A cap hides the centre screw of a mower's rear wheel and keeps clippings off it. The owner must be able to take it off to remove the wheel.

Datum: the plane on which the cap rests, on the wheel's axis.
- Five ribs in the wheel's recess, 72° apart, carry the cap from radius 52 outward. The recess has a radius of 65 mm there. Its floor lies 10 mm below the plane, and the wheel's outer face 9 mm above the plane.
- Midway between the ribs stand five sprung hooks, 8 mm wide. Each barb reaches in to radius 51.4, with its flat underside 1.7 mm above the plane; the hook's inner face is at radius 52.3, its back at radius 54.1 and its top 5.5 mm high.
- The wheel's screw ends 7.6 mm below the plane.
- Knocks against walls and stones, sun, mud and hose water.
- 60,000 a year.

The hooks stand inside the cap's outline, so the cap becomes a five-lobed star. Each notch has its floor at radius 50 and is 22 mm wide there, which leaves the 8 mm hook free to bend. A lip at the foot of each notch, 1.6 mm thick, reaches out to radius 52. The barb catches it by 0.6 mm, with 0.2 mm of play in height.

The lobes reach radius 61 and rest on the five ribs, so a knock from straight ahead goes into the wheel and not into the hooks. A knock from the side needs a stop of its own: the middle stands 8.5 mm out of the wheel, and without the collar only the hooks, 0.3 mm from the lips, would hold the cap sideways.

Some 4 mm stay open between lobe and recess, enough for a screwdriver's tip to get under the cap. If barb and lip met on flat faces, though, a pull wouldn't bend the hooks outward, and the cap would stay on. So the upper edge of each lip has a chamfer of 0.7 mm at 45°, on which the barb slides off.

Clippings come in through the notches and pass under the cap's edge, which stands 10 mm above the recess's floor. A closed collar keeps them off the screw. It reaches from the roof down to 9.5 mm below the plane, and the slit of 0.5 mm under it lets water out and only the finest clippings in. It is 1.3 mm thick at the roof and 0.9 mm at its foot, so that it leaves the mould. Its outside runs flat under the walls of the notches, 49 mm from the axis, and bows out in the lobes to a radius of 51.8, just inside the ribs. It meets the ribs after 0.2 mm, or 0.25 mm midway between two of them, before the lips meet the hooks, and so takes the knocks from the side too.

The middle is domed to 17.5 mm and the face is stepped, with walls of about 2 mm. ASA keeps its colour in the sun. Without undercuts, since the springing parts belong to the wheel, it comes from a simple two-part mould.

The model, in FreeCAD:

```python
"""Rear cap."""

import math

import FreeCAD as App
import Part
from FreeCAD import Vector


def outline(corners, inset=0, height=0):
    """A polygon of corners (u, v, radius), drawn in by inset."""
    points = [Vector(c[0], c[1], height) for c in corners]
    hand = math.copysign(1, sum(a.cross(b).z for a, b in zip(points, points[1:] + points[:1])))
    turns = []
    for k, here in enumerate(points):
        come = (here - points[k - 1]).normalize()
        go = (points[(k + 1) % len(points)] - here).normalize()
        inward = Vector(-come.y - go.y, come.x + go.x, 0) * (hand / (1 + come.dot(go)))
        tip, bend = here + inward * inset, math.atan2(come.cross(go).z, come.dot(go))
        r = corners[k][2] if len(corners[k]) > 2 else 0
        if not r:
            turns.append([tip])
            continue
        r = max(r - inset * math.copysign(1, bend * hand), 0.6)
        back = r * math.tan(abs(bend) / 2)
        middle = tip + (go - come).normalize() * (r / math.cos(bend / 2) - r)
        turns.append([tip - come * back, middle, tip + go * back])
    edges = []
    for turn, following in zip(turns, turns[1:] + turns[:1]):
        if len(turn) > 1:
            edges.append(Part.Arc(*turn).toShape())
        edges.append(Part.LineSegment(turn[-1], following[0]).toShape())
    return Part.Wire(edges)


def tapered(corners, levels):
    """A ruled loft of one outline through levels (height, inset)."""
    return Part.makeLoft([outline(corners, inset, h) for h, inset in levels], True, True)


def turned(profile, start=0):
    """A profile (radius, height, corner radius) revolved about Z, from the angle start."""
    face = Part.Face(outline(profile)).rotated(Vector(0, 0, 0), Vector(1, 0, 0), 90)
    solid = face.revolve(Vector(0, 0, 0), Vector(0, 0, 1), 360)
    return solid.rotated(Vector(0, 0, 0), Vector(0, 0, 1), start)


def without(first, *others):
    return first.cut(list(others)).Solids[0]


def around(count, shape, first=0):
    return [shape.rotated(Vector(0, 0, 0), Vector(0, 0, 1), first + k * 360 / count) for k in range(count)]


LOBES = 5
NOTCH_AT = 126
NOTCH_R = 50
CAP_LIP = (52, 1.6)
LIP_CHAMFER = 0.7  # the hooks' barbs slide off on it
COLLAR_FOOT = -9.5  # 0.5 above the recess's floor

notch = [(NOTCH_R, -11, 2), (70, -21), (70, 21), (NOTCH_R, 11, 2)]


def notches(d):
    return around(LOBES, tapered(notch, [(-2, -d), (20, -d - 1.5)]), NOTCH_AT)


# both revolves start in a notch, which keeps their seams out of the lobes
outer = turned([(0, 0), (61, 0), (60.8, 7, 1.5), (50, 12.5, 2), (45.5, 12.5, 2), (31, 9.5, 1), (28, 17.5, 2), (0, 17.5)], NOTCH_AT)
inner = turned([(0, -1), (58.9, -1), (58.7, 5.7), (49.4, 10.3), (45.7, 10.3), (29.7, 7), (26.5, 15.3), (0, 15.3)], NOTCH_AT)
lip = [(NOTCH_R - 1.5, -6), (CAP_LIP[0], -6), (CAP_LIP[0], 6), (NOTCH_R - 1.5, 6)]
# the collar has five flats under the notches' walls, 49 from the axis, and bows out to radius 51.8 at the wheel's ribs
collar = [(60.57 * math.cos(a), 60.57 * math.sin(a), 37.14) for a in [math.radians(NOTCH_AT + 36 + k * 72) for k in range(LOBES)]]

cap = without(without(outer, *notches(0)), without(inner, *notches(2.1)))
ring = without(tapered(collar, [(COLLAR_FOOT, 0.1), (10.5, -0.1)]), tapered(collar, [(COLLAR_FOOT - 1, 1), (11.5, 1.22)]))
lips = around(LOBES, tapered(lip, [(0, 0), (CAP_LIP[1] - LIP_CHAMFER, 0), (CAP_LIP[1], LIP_CHAMFER)]), NOTCH_AT)
cap = cap.fuse(ring).removeSplitter()
cap = cap.multiFuse(lips).removeSplitter()

result = cap
Part.show(result)
```
